Design the folding arm of a 7-inch quadcopter. One shape must serve all four corners. Datum: the pivot; angles run from the line to the motor, in mm.

- Pivot: 6 mm sleeve. Two plates, 5 apart, guide the arm and support it to 10.5 outboard; a disc spring at the pivot clamps them on it with 600 N.
- Motor axis at 105: M3 screws, 16 to 19 across opposite pairs, at 45°; shaft end 6 across.
- Travel 52°. A fixed 4 mm pin, 10.5 from the pivot, lies at 160° with the arm open and 212° folded, and stops it at both.
- A sprung 4 mm roller lies at 173° open and 225° folded. Its centre is at 16.9 when it holds the open arm, and at 18 otherwise; 28 to 38 N.
- Bay behind the pivot: radius 16.3.
- A screw 18 from the pivot, at 216° when open, pulls the plates together; it must not pinch the arm.
- Motor thrust 18 N upwards; 100 N by hand, sideways at the motor.
- Outdoors, low price. 8,000 a year.

A flat arm can be turned over for the other hand, so I rout it from 5 mm glass-epoxy laminate (FR-4) with the warp along the shank. The shank tapers from 12.6 to 11 mm. Where the plates let go, thrust gives 18 × 94.5 / 52.3 = 33 MPa.

Behind the pivot a tail of 16 mm radius bears on the plates and carries both stop and catch. The stop is a closed curved slot, 4.2 mm wide. The catch is a notch whose 50° flank pulls the arm onto its stop; beyond it the rim is concentric, so the roller rides without turning the arm. One face is relieved by 0.2 mm near the clamping screw.

Four radial slots, 3.1 mm wide, take either motor pattern round a 6.3 mm shaft hole.

The hand load decides the sheet. It puts 100 × 105 / 10.5 = 1,000 N on the pin, and I estimate 150 MPa at the slot's end. Phenolic laminate, with 100 allowed, would be overloaded by half; FR-4 breaks in bending at about 340 MPa, 2.3 times the estimate. It makes the arm about 5 g heavier than phenolic would, at 18 g.

The model, in build123d:

```python
"""Arm. One shape for all four corners: turned over, it is the other hand."""

import math
from build123d import *

ARM_T = 5  # glass-epoxy laminate (FR-4): phenolic is too weak at the stop slot's ends
ARM_L = 105  # pivot to motor axis
SPREAD = 52  # an open arm's angle to the body; folded, it lies parallel
STOP_ORBIT, STOP_WAY = 10.5, 212  # the pin's distance from the pivot, and its angle with the arm folded
STOP_D = 4
STOP_PLAY = 0.1
CATCH_WAY, CATCH = 225, 1.1  # the roller's angle with the arm folded, and its lift
ROLLER_D = 4
NOTCH_HOLD, NOTCH_BACK = 50, 35  # slopes of the flank that holds the arm on its stop, and of the other
NOTCH_PLAY, NOTCH_R = 0.3, 1.8  # the roller bears on the holding flank alone
PIVOT_HOLE = 6.1  # finish-milled for the bought 6 mm sleeve
SINK_ANGLE, LEAD_IN = 90, 0.3
EDGE_R = 1
INSIDE_R = 1.5
BLEND_R = 3
ROOT_HALF = 9.2
ROOT_FRONT, ROOT_BACK = 3, -4.5
SHANK_START, SHANK_ROOT_HALF = 8, 6.3
SHANK_END, SHANK_END_HALF, FLARE_R = 89, 5.5, 14
PAD_HALF, PAD_HALF_L = 10.8, 9.5
PAD_WAIST_HALF, PAD_WAIST_FLOOR, PAD_WAIST_MOUTH = 9.5, 4, 5.5
TIP_CENTRE, TIP_R = 20.5, 5
SHAFT_RELIEF_D = 6.3
MOTOR_CIRCLES = (16, 19)  # 16 x 19 and 19 x 19 M3 motor patterns, across opposite screws
MOTOR_SLOT_W = 3.1
OVAL_U, OVAL_L, OVAL_W, OVAL_END_R = 15, 8, 5.2, 2
TAIL_R, TAIL_FROM, TAIL_TO = 16, 148, 234  # a sector that carries the thrust into the plates, with the catch's track on its rim
TAIL_HEEL = (-5.5, -10.5)
RELIEF, RELIEF_W = 0.2, 4  # keeps the body screw's clamp off the tail, so that the disc spring alone sets the friction
RELIEF_ORBIT, RELIEF_FROM = 14.3, 195


def right(points):
    """The same points on the other side of the centre line, in reverse order."""
    return [(x, -y, *rest) for x, y, *rest in reversed(points)]


def profile(corners):
    """A face through corners (x, y, radius)."""
    with BuildSketch() as sketch:
        Polygon(*[(x, y) for x, y, _ in corners], align=None)
        for x, y, radius in corners:
            if radius:
                fillet(sketch.vertices().sort_by_distance((x, y, 0))[0], radius)
    face = sketch.face()
    return face if face.normal_at().Z > 0 else -face


ROLLER_ORBIT = TAIL_R + ROLLER_D / 2 - CATCH


def notch():
    """The catch's notch about its roller, x away from the pivot."""
    hold, back = math.radians(NOTCH_HOLD), math.radians(NOTCH_BACK)
    near, far = ROLLER_D / 2, ROLLER_D / 2 + NOTCH_PLAY
    x = -(near * math.sin(back) + far * math.sin(hold)) / math.sin(hold + back)
    y = (near * math.cos(back) - far * math.cos(hold)) / math.sin(hold + back)
    return profile([(x, y, NOTCH_R), (0, y - x / math.tan(hold), 0), (0, y + x / math.tan(back), 0)])


def track(radius, start, end):
    """An arc about the arm's pivot, from one angle to another."""
    with BuildLine() as arc:
        CenterArc((0, 0), radius, start, end - start)
    return arc.edge()


reach = math.hypot(TIP_CENTRE - PAD_HALF_L, PAD_HALF)
tip_slope = math.atan2(PAD_HALF, TIP_CENTRE - PAD_HALF_L) - math.asin(TIP_R / reach)
tip = (ARM_L + TIP_CENTRE + TIP_R / math.sin(tip_slope), 0, TIP_R)
flank = [(SHANK_START, SHANK_ROOT_HALF, BLEND_R), (SHANK_END, SHANK_END_HALF, FLARE_R), (ARM_L - PAD_HALF_L, PAD_HALF, EDGE_R),
         (ARM_L - PAD_WAIST_MOUTH, PAD_HALF, EDGE_R), (ARM_L - PAD_WAIST_FLOOR, PAD_WAIST_HALF, INSIDE_R),
         (ARM_L + PAD_WAIST_FLOOR, PAD_WAIST_HALF, INSIDE_R), (ARM_L + PAD_WAIST_MOUTH, PAD_HALF, EDGE_R), (ARM_L + PAD_HALF_L, PAD_HALF, EDGE_R)]
rim = track(TAIL_R, TAIL_FROM, TAIL_TO)
rim_ends = [rim @ 1, rim @ 0]
root = [(ROOT_FRONT, -ROOT_HALF, EDGE_R), (*TAIL_HEEL, BLEND_R), *[(end.X, end.Y, 0) for end in rim_ends], (ROOT_BACK, ROOT_HALF, BLEND_R),
        (ROOT_FRONT, ROOT_HALF, EDGE_R)]
end_play = math.degrees(STOP_PLAY / STOP_ORBIT)
oval_offset = OVAL_L / 2 - OVAL_END_R
oval_side_r = (oval_offset ** 2 + (OVAL_W / 2) ** 2 - OVAL_END_R ** 2) / (OVAL_W - 2 * OVAL_END_R)
with BuildPart() as arm:
    with BuildSketch() as outline:
        with BuildLine():
            add(rim)
            Line(*rim_ends)
        make_face()
        add(profile([*flank, tip, *right(flank), *root]))
        for end in rim_ends:
            fillet(outline.vertices().sort_by_distance(end)[0], EDGE_R)
        with PolarLocations(ROLLER_ORBIT, 1, CATCH_WAY - SPREAD):
            add(notch(), mode=Mode.SUBTRACT)
        SlotArc(track(STOP_ORBIT, STOP_WAY - SPREAD + end_play, STOP_WAY - end_play), STOP_D + 2 * STOP_PLAY, mode=Mode.SUBTRACT)
    extrude(amount=ARM_T)
    with BuildSketch(Plane.XY.offset(ARM_T)):
        SlotArc(track(RELIEF_ORBIT, RELIEF_FROM, TAIL_TO), RELIEF_W)
    extrude(amount=-RELIEF, mode=Mode.SUBTRACT)
    with Locations((0, 0, ARM_T)):
        CounterSinkHole(PIVOT_HOLE / 2, PIVOT_HOLE / 2 + LEAD_IN, counter_sink_angle=SINK_ANGLE)
    with BuildSketch(), Locations((ARM_L, 0)):
        Circle(SHAFT_RELIEF_D / 2)
        with PolarLocations(sum(MOTOR_CIRCLES) / 4, 4, 45):
            SlotCenterToCenter((MOTOR_CIRCLES[1] - MOTOR_CIRCLES[0]) / 2, MOTOR_SLOT_W)
    extrude(amount=ARM_T, mode=Mode.SUBTRACT)
    with BuildSketch(Location((ARM_L + OVAL_U, 0))) as oval:
        with Locations((0, OVAL_W / 2 - oval_side_r)):
            Circle(oval_side_r)
        with Locations((0, oval_side_r - OVAL_W / 2)):
            Circle(oval_side_r, mode=Mode.INTERSECT)
        fillet(oval.vertices().filter_by(lambda corner: abs(corner.Y) < 0.01), OVAL_END_R)
    extrude(amount=ARM_T, mode=Mode.SUBTRACT)

result = arm.part
```
